- Outer wall round the running gear of a floor-cleaning robot. 2,000 a year.
- Datum: floor under the robot's middle; y to the rear, z up.
- Chassis plate: 466 mm square, corner radius 155, top at z 159, with M4 threads at (±211, ±143) and (±57, −224).
- A 3 mm deck cover, 470 mm square with corner radius 157, lies with its top at z 165 and needs support along its edge.
- A roller cover fills an arch in each side: foot from y −156 to −25, top sloping from (y −27, z 68) to (y −151, z 122), corner radii 9 and 42. That is its raised place; at work it sinks by up to 20 mm with the brush deck.
- The front castor swings out to y −232.
- Contact strips, 12 mm high and 1 mm thick, stick inside at z 28 to 40 and must feel the wall bend when it is touched.
- 10 mm thresholds pass underneath. Width at most 490 mm. Wet floors and detergent.

The strips need a wall that gives at its lower edge, so the skirt is held only at the top and hangs free down to z 22. That also clears the thresholds. ABS, injection moulded, suits a large visible cover at this volume.

The wall is 3.5 mm thick and 480 mm across at the foot, which leaves about 4 mm beside the castor's swing, and 3 where a contact strip lies. It narrows to 477 mm at the top, so that it leaves the mould. At the top a 3 mm ledge lies on the chassis at z 159 and carries the deck cover in a rebate, flush at z 165. Six lugs on the ledge take M4 screws, which clamp deck cover, skirt and chassis together. Their holes are 6 mm wide and take up 2 mm of error in pitch. The usual 4.5 mm would take up only 0.5 mm, but the farthest two lie 510 mm apart, over which a moulding can stray by 1 mm (0.2%). The screws' heads bear on the deck cover, and each lug keeps 6 mm round its hole. The deck cover is moulded too, so its designer is asked for 5.2 mm holes over the lugs: they take up 1.2 mm, and the 7.6 mm heads still cover them. The skirt can shift by 1 mm on its screws, so it is set with an even gap at the roller cover before they are tightened.

Each arch leaves 1.2 mm round its raised roller cover, and is open below, so that the cover can sink. Its upright edges lean 3°, so that the mould's halves can shut on each other there. A bead 4 mm wide and 1.2 mm proud frames each arch.

The part in build123d (millimetres):

```python
"""Skirt."""

import math
from build123d import *

UP = (0, 0, 1)
LEFT = (1, 0, 0)
REAR = (0, 1, 0)
SIDES = (-1, 1)  # right, left
WALL = 3
ROOT_R = 1.5
SKIRT_HOLE_D = 6  # its M4 screws lie up to 510 apart, over which the moulding can stray by 1
CORNER = 78
SKIRT_Z, SKIRT_TOP, SKIRT_HALF, SKIRT_TOP_HALF, SKIRT_WALL = 22, 165, 240, 238.5, 3.5
LEDGE_HALF, LUG_R = 226, 9  # the ledge that the deck cover lies on
DECK_HALF, DECK_Z = 235, SKIRT_TOP - WALL
COVER_X = 243
COVER_REAR = -27
COVER_SHOULDER_Z = 68
COVER_SLOPE = 23.5
COVER_R = 42
COVER_GAP = 1.2
BEAD_W = 4
BEAD_H = 1.2
COVER_LEAN = 3  # degrees, of the arch's sides, on which the mould's halves shut
CAP_Y = -112
CAP_Z = 59
CHASSIS_Z = 156
CHASSIS_T = 3
CHASSIS_TOP = CHASSIS_Z + CHASSIS_T


def tan(degrees):
    return math.tan(math.radians(degrees))


def at(origin, z=UP, x=None):
    """A place whose z axis points the given way."""
    return Plane(origin, x_dir=x or (REAR if abs(Vector(z).normalized().X) > 0.9 else LEFT), z_dir=z).location


def spots(points, z, way=UP):
    return [at((x, y, z), way) for x, y in points]


def four(x, y, centre=(0, 0)):
    return [(centre[0] + i * x, centre[1] + j * y) for i in SIDES for j in SIDES]


def both(*points):
    """Each point, and its twin on the other side."""
    return [(side * x, *rest) for x, *rest in points for side in SIDES]


def symmetric(*points):
    """An outline from its half at +x."""
    return [*points, *[(-x, *rest) for x, *rest in points[::-1]]]


def square(half, corner=CORNER):
    return symmetric((half, -half, half - corner), (half, half, half - corner))


def outline(points):
    """A flat face from corners (x, y) or (x, y, radius)."""
    corners, edges = [], []
    for before, (x, y, *r), after in zip([points[-1], *points], points, [*points[1:], points[0]]):
        p = Vector(x, y)
        a, b = (Vector(*before[:2]) - p).normalized(), (Vector(*after[:2]) - p).normalized()
        half = math.radians(a.get_angle(b)) / 2
        corners.append((p + a * (r[0] / math.tan(half)), p + (a + b).normalized() * (r[0] / math.sin(half) - r[0]), p + b * (r[0] / math.tan(half))) if r and r[0] > 0 else (p,))
    for corner, following in zip(corners, [*corners[1:], corners[0]]):
        if len(corner) == 3:
            edges.append(Edge.make_three_point_arc(*corner))
        if (following[0] - corner[-1]).length > 1e-6:
            edges.append(Edge.make_line(corner[-1], following[0]))
    return Face(Wire(edges))


def moved_corners(points, by):
    """The corners of a line moved to its left, and the way that it turns at each."""
    for before, point, after in zip([points[-1], *points], points, [*points[1:], points[0]]):
        p = Vector(*point[:2])
        a, b = (p - Vector(*before[:2])).normalized(), (Vector(*after[:2]) - p).normalized()
        q = p + Vector(-a.Y - b.Y, a.X + b.X) * (by / (1 + a.dot(b)))
        yield q.X, q.Y, math.copysign(1, a.cross(b).Z)


def grown(points, by):
    """An outline moved outward."""
    hand = math.copysign(1, sum(a[0] * b[1] - b[0] * a[1] for a, b in zip(points, [*points[1:], points[0]])))
    return [(x, y, *[r + by * hand * turn for r in point[2:]]) for (x, y, turn), point in zip(moved_corners(points, -by * hand), points)]


def level(on, z):
    """A plane or a place, moved so far along its z axis."""
    return (on.location if isinstance(on, Plane) else on) * Pos(0, 0, z)


def tapered(points, *rows, on=Plane.XY):
    """A solid through an outline that is grown by so much at each height: rows of (growth, height)."""
    return loft([level(on, z) * outline(grown(points, by)) for by, z in rows], ruled=True, mode=Mode.PRIVATE).solid()


def pad(*rows, corner=CORNER):
    """A solid through rounded squares: rows of (half width, height)."""
    return tapered(square(200, corner), *[(half - 200, z) for half, z in rows])


def prism(points, z0, z1, on=Plane.XY):
    way = level(on, z1).position - level(on, z0).position
    return extrude(level(on, z0) * outline(points), amount=way.length, dir=way.normalized(), mode=Mode.PRIVATE).solid()


def rod(d, z0, z1, on=Location(), draft=0):
    """A cylinder from z0 to z1 of a place; with draft it narrows toward z1."""
    base = Plane((0, 0, z0), z_dir=(0, 0, z1 - z0))
    return on * (Solid.make_cone(d / 2, d / 2 - draft * abs(z1 - z0), abs(z1 - z0), base) if draft else Solid.make_cylinder(d / 2, abs(z1 - z0), base))


def rounded(solid, r, end):
    """A solid with the edges of its bottom (0) or its top (-1) rounded."""
    return solid.fillet(r, solid.edges().group_by(Axis.Z)[end])


def cut(*solids):
    add(list(solids), mode=Mode.SUBTRACT)


def holes(places, d, z0=1, z1=-12):
    """Holes along the z axis of each place."""
    cut(*[rod(d, z0, z1, place) for place in places])


SKIRT_SCREWS = spots([*four(211, 143), *both((57, -224))], SKIRT_TOP)


def cover_outline(bottom=SKIRT_Z):
    """The arch of a roller cover, in y and z."""
    top = COVER_SHOULDER_Z + (COVER_REAR - CAP_Y + COVER_R - 3) * tan(COVER_SLOPE)
    front, rear = lambda z: CAP_Y - COVER_R + (z - CAP_Z) * tan(COVER_LEAN), lambda z: COVER_REAR + (COVER_SHOULDER_Z - z) * tan(COVER_LEAN)
    return [(rear(bottom), bottom), (COVER_REAR, COVER_SHOULDER_Z, 9), (front(top), top, COVER_R), (front(bottom), bottom)]


def skirt_cone(inset=0, z0=SKIRT_Z, z1=SKIRT_TOP):
    return pad(*[(SKIRT_HALF - inset + (SKIRT_TOP_HALF - SKIRT_HALF) * (z - SKIRT_Z) / (SKIRT_TOP - SKIRT_Z), z) for z in (z0, z1)])


with BuildPart() as skirt:
    add(skirt_cone())
    fillet(skirt.edges().group_by(Axis.Z)[-1], 1.5)
    add(skirt_cone(-BEAD_H) & prism(grown(cover_outline(0), COVER_GAP + BEAD_W), -COVER_X, COVER_X, Plane.YZ))  # bead round each arch
    cut(rounded(skirt_cone(SKIRT_WALL, SKIRT_Z - 1, CHASSIS_TOP), ROOT_R, -1))
    cut(pad((DECK_HALF + 0.4, DECK_Z), (DECK_HALF + 0.5, SKIRT_TOP + 1)))  # rebate for the deck cover
    cut(prism(square(LEDGE_HALF), CHASSIS_Z, SKIRT_TOP).cut(*[rod(2 * LUG_R, 1, -12, place) for place in SKIRT_SCREWS]))
    cut(prism(grown(cover_outline(0), COVER_GAP), -COVER_X, COVER_X, Plane.YZ))
    holes(SKIRT_SCREWS, SKIRT_HOLE_D, 1, -7)

result = skirt.part
```
